- One of four conductors that take heater current through a ceramic wall into ultra-high vacuum: 10.3 A at up to 55 V.
- Datum: the ceramic's air face, z = 0, positive into the vacuum.
- The alumina is 4 mm thick with a 2.5 mm hole; the joint there must be leak-tight.
- Air side: a plug contact for 2.4 mm pins, which needs 15 to 16 mm of pin.
- Vacuum side: straight ceramic sleeves of 2.6 mm bore, up to z = 93.
- A clamp connector follows. The axis of its 2.5 mm bore leans 5° outward and crosses the pin's at z = 93.4. The bore runs from 7.2 to 16.2 mm beyond that crossing, with a clamp screw at 11.7 mm.
- Bake at 250 °C.
- 800 needed a year.

Molybdenum conducts well, gives off no vapour at bake temperature and grows little, which suits a joint in alumina. At 2.4 mm the section is 4.5 mm², so 10.3 A is only 2.3 A/mm².

The pin is plain rod, cut, chamfered and bent once. The straight part is 109 mm long and stands 15.6 mm out of the ceramic for the plug. The tip leans 5° and is 15.5 mm long: it enters the clamp by 8.3 mm, well past the screw, and stops short of the bore's end.

The bend radius is 12 mm, five diameters, because molybdenum cracks in tight bends. At so small an angle the curve takes up only 0.5 mm each side of the crossing, so it begins where the straight sleeves end. These go on from the plug's end, before the pin is joined to the ceramic. Both ends have 0.6 mm chamfers to lead into contact and clamp. Nickel plating lets the braze wet the pin and gives the plug a clean contact.

The part in FreeCAD (millimetres):

```python
"""Power pin.

The origin is where the axes of the straight part and the tip cross, 93.4 mm from the ceramic's air face; +z points into the vacuum.
PIN_KNEE_Z and PIN_END_Z count from a plane 88.4 mm from that face; only their difference, the straight length, is used.
"""

import math

import FreeCAD as App
import Part
from FreeCAD import Vector

PIN_D = 2.4
PIN_SPLAY = 5
PIN_TIP_L = 15.5
PIN_KNEE_Z, PIN_END_Z, PIN_EDGE = 5, -104, 0.6


def wire(path, d):
    first = path.Edges[0]
    start = first.valueAt(first.FirstParameter)
    direction = first.tangentAt(first.FirstParameter)
    profile = Part.Wire(Part.makeCircle(d / 2, start, direction))
    return path.makePipeShell([profile], True, False)


def power_pin_path():
    """The tip is splayed, so that the four pins' clamp connectors stand clear of each other."""
    radius = 5 * PIN_D
    half = math.radians(PIN_SPLAY / 2)
    setback = radius * math.tan(half)
    along_tip = App.Rotation(Vector(0, 1, 0), PIN_SPLAY).multVec(Vector(0, 0, 1))

    end = Vector(0, 0, PIN_END_Z - PIN_KNEE_Z)
    bend_start = Vector(0, 0, -setback)
    bend_middle = Vector(radius * (1 - math.cos(half)), 0, radius * math.sin(half) - setback)
    bend_end = along_tip * setback
    tip = along_tip * PIN_TIP_L
    return Part.Wire([
        Part.LineSegment(end, bend_start).toShape(),
        Part.Arc(bend_start, bend_middle, bend_end).toShape(),
        Part.LineSegment(bend_end, tip).toShape(),
    ])


pin = wire(power_pin_path(), PIN_D)
end_edges = [e for f in pin.Faces if isinstance(f.Surface, Part.Plane) for e in f.Edges]
pin = pin.makeChamfer(PIN_EDGE, end_edges)

result = pin
Part.show(result)
```
